- Back half of a toy robot's hollow, printed torso; 10,000 a year.
- Datum: middle of the torso's underside, on the joint plane with the front half. x is sideways, y backward, z up.
- Front half's edge: 46.2 wide, 58.2 high, top corners cut 7.4 at 45°.
- Joint hardware: slotted plates 0.5 thick, slot 4.9 × 0.8, on each side at z = 9.1 and 32.6 and mid-slope.
- Head: 0.25 floor on top, same slots at x = ±4.5.
- Legs: 39.2 wide, 24 deep, tops at z = −0.1. Hooks 12 wide rise at x = ±19.5 and turn outward, leaving 0.45 for the floor.
- Motor toes press on the floor from inside, back to y = 19.6.
- Shoulder rod: 1.5, across at y = 0, z = 46.1.
- Pull of 90 N upward; hand pressure downward. Keep it light.

The shell has to be light, take print and close without inside access, so I draw it from 0.25 mm tinplate (DC01) as a tray 20 mm deep. That leaves 0.15 mm behind the motor's toes. Edges are rounded 1.8 mm for the draw, and the back's top and side edges are chamfered 7.4 mm.

Eight lugs, 4.6 mm wide, grow from the joint edge. Each turns outward, stands back to back with the front half's lug in a 0.8 mm slot, and is spread over the plate. The two on top hold the head the same way.

The floor is cut out for the legs, but only 11.4 mm back, so it overlaps their rear edges by 0.6 mm and passes a press on the torso into them. The opening's corners are cut off to cover the legs' corners as well. At its mouth it widens by 0.6 mm a side to find the hooks. Half of a 1.7 mm hole in each side wall takes the shoulder rod.

The part in build123d (millimetres):

```python
"""Rear shell, drawn half a turn about z from the brief's axes: its back faces -y, and it opens toward +y."""

from math import cos, radians, sin, sqrt
from build123d import *

TIN = 0.25
FOLD_R = TIN / 2  # inside every folded tab
SLOT_PLAY = 0.15  # round a tab in its slot, a side
LEG_X, LEG_W, LEG_DEPTH = 15, 9.2, 24
HIP_HOOK_W = 12
HIP_OVERLAP = 0.6
HIP_LEAD_IN = 0.6  # at the mouth of each shell's hip opening, to find the hook's stem
TORSO_W, TORSO_DEPTH, TORSO_Z, TORSO_H = 46.2, 40, 51.4, 58.2
TORSO_SLOPE, TORSO_CHAMFER, TORSO_EDGE_R = 7.4, 7.4, 1.8
KEYHOLE_D = 8
LUG_W, LUG_TIP, LUG_Z = 4.6, 2.35, (60.5, 84)
NECK_LUG_X = 4.5
KEEPER_T = 0.5
SHOULDER_Z = 97.5
ROD_HOLE = 1.7


def polar(r, angle):
    return Vector(r * cos(radians(angle)), r * sin(radians(angle)))


ARBOR = Vector(-5, 70.5)


def course(start, heading, moves, t):
    """The middle line of a bent strip. A move is a straight length, or a bend (angle, inside radius)."""
    at = Vector(start)
    with BuildLine() as line:
        for move in moves:
            if isinstance(move, tuple):
                at = JernArc(at, polar(1, heading), move[1] + t / 2, move[0]) @ 1
                heading += move[0]
            elif move > 0:
                at = PolarLine(at, move, heading) @ 1
    return line.line, at


def tab_moves(t, moves, folded):
    """A tab's course. Until it is folded at assembly, its last bend is straight."""
    *stem, (angle, r), tip = moves
    return moves if folded else (*stem, radians(abs(angle)) * (r + t / 2) + tip)


def tab(at, way, side, width, moves, folded=True, t=TIN):
    """A round-ended tab that leaves `at` along `way`; its positive bends turn toward `side`."""
    plane = Plane(at, x_dir=way, z_dir=Vector(way).cross(Vector(side)))
    line, end = course((0, 0), 0, tab_moves(t, moves, folded), t)
    with BuildPart() as part:
        with BuildSketch(plane):
            trace(line.edges(), line_width=t)
        extrude(amount=width / 2, both=True)
        tip = plane.from_local_coords(end)
        corners = part.edges().filter_by(lambda e: abs(e.length - t) < 1e-4).sort_by(lambda e: (e.center() - tip).length)[:2]
        fillet(corners, min(width / 2, moves[-1]) - 0.05)
    return part.part


def torso_form(inset):
    """The closed torso, `inset` under its outside: a chamfered block with every edge rounded."""
    r, mitre = TORSO_EDGE_R, TORSO_EDGE_R * (2 - sqrt(2))
    with BuildPart() as form:
        with Locations((0, 0, TORSO_H / 2)):
            Box(TORSO_W - 2 * r, TORSO_DEPTH - 2 * r, TORSO_H - 2 * r)
        chamfer(form.edges().filter_by(Axis.Y).group_by(Axis.Z)[-1], TORSO_SLOPE - mitre)
        chamfer(form.faces().filter_by(Axis.Y).edges().filter_by(lambda e: e.center().Z > 2 * r), TORSO_CHAMFER - mitre)
        offset(amount=r - inset, kind=Kind.ARC)
    return form.part


def seam_planes():
    """Where the keepers lie on the seam: z points out of the torso, x along the seam."""
    slope = ((TORSO_W - TORSO_SLOPE) / 2, TORSO_H - TORSO_SLOPE / 2)
    return [plane for s in (1, -1) for plane in (
        *[Plane((s * TORSO_W / 2, 0, z - TORSO_Z), x_dir=(0, 0, 1), z_dir=(s, 0, 0)) for z in LUG_Z],
        Plane((s * slope[0], 0, slope[1]), x_dir=(-s, 0, 1), z_dir=(s, 0, 1)))]


NECK_PLANES = [Plane((s * NECK_LUG_X, 0, TORSO_H)) for s in (1, -1)]
HIP_HALF = (LEG_X + LEG_W / 2 + SLOT_PLAY, LEG_DEPTH / 2 - HIP_OVERLAP)
HIP_CHAMFER = HIP_HALF[1] - HIP_HOOK_W / 2 - SLOT_PLAY  # from the hook's end, so that the floor covers the leg's corner
HIP_OPENING = [(sx * x, y) for sx, order in ((1, 1), (-1, -1)) for x, y in (
    (HIP_HALF[0] + 2 * HIP_LEAD_IN, HIP_LEAD_IN), (HIP_HALF[0], -HIP_LEAD_IN),
    (HIP_HALF[0], HIP_CHAMFER - HIP_HALF[1]), (HIP_HALF[0] - HIP_CHAMFER, -HIP_HALF[1]))[::order]]
folded = True
keyhole = False
folded = folded

outside, inside, root = torso_form(0), torso_form(TIN), TIN + FOLD_R
grips = [(plane, KEEPER_T) for plane in seam_planes()] + [(plane, TIN) for plane in NECK_PLANES]
lugs = [tab(plane.origin - plane.z_dir * TIN / 2 - Vector(0, root, 0), (0, 1, 0), plane.z_dir, LUG_W,
            ((90, FOLD_R), grip - 2 * FOLD_R, (90, FOLD_R), LUG_TIP), folded) for plane, grip in grips]
with BuildPart() as shell:
    add(outside)
    add(inside, mode=Mode.SUBTRACT)
    split(bisect_by=Plane.XZ)
    with BuildSketch():
        Polygon(*HIP_OPENING, align=None)
    extrude(amount=2 * TIN, both=True, mode=Mode.SUBTRACT)
    with Locations((0, 0, SHOULDER_Z - TORSO_Z)):
        Cylinder(ROD_HOLE / 2, 2 * TORSO_W, rotation=(0, 90, 0), mode=Mode.SUBTRACT)
    if keyhole:
        with Locations((TORSO_W / 2, ARBOR.X, ARBOR.Y - TORSO_Z)):
            Cylinder(KEYHOLE_D / 2, 4 * TIN, rotation=(0, 90, 0), mode=Mode.SUBTRACT)
    with Locations(*[plane.location for plane, _ in grips]):
        Box(LUG_W, 2 * root, 4 * TIN, mode=Mode.SUBTRACT)
    add(lugs)

result = shell.part
```
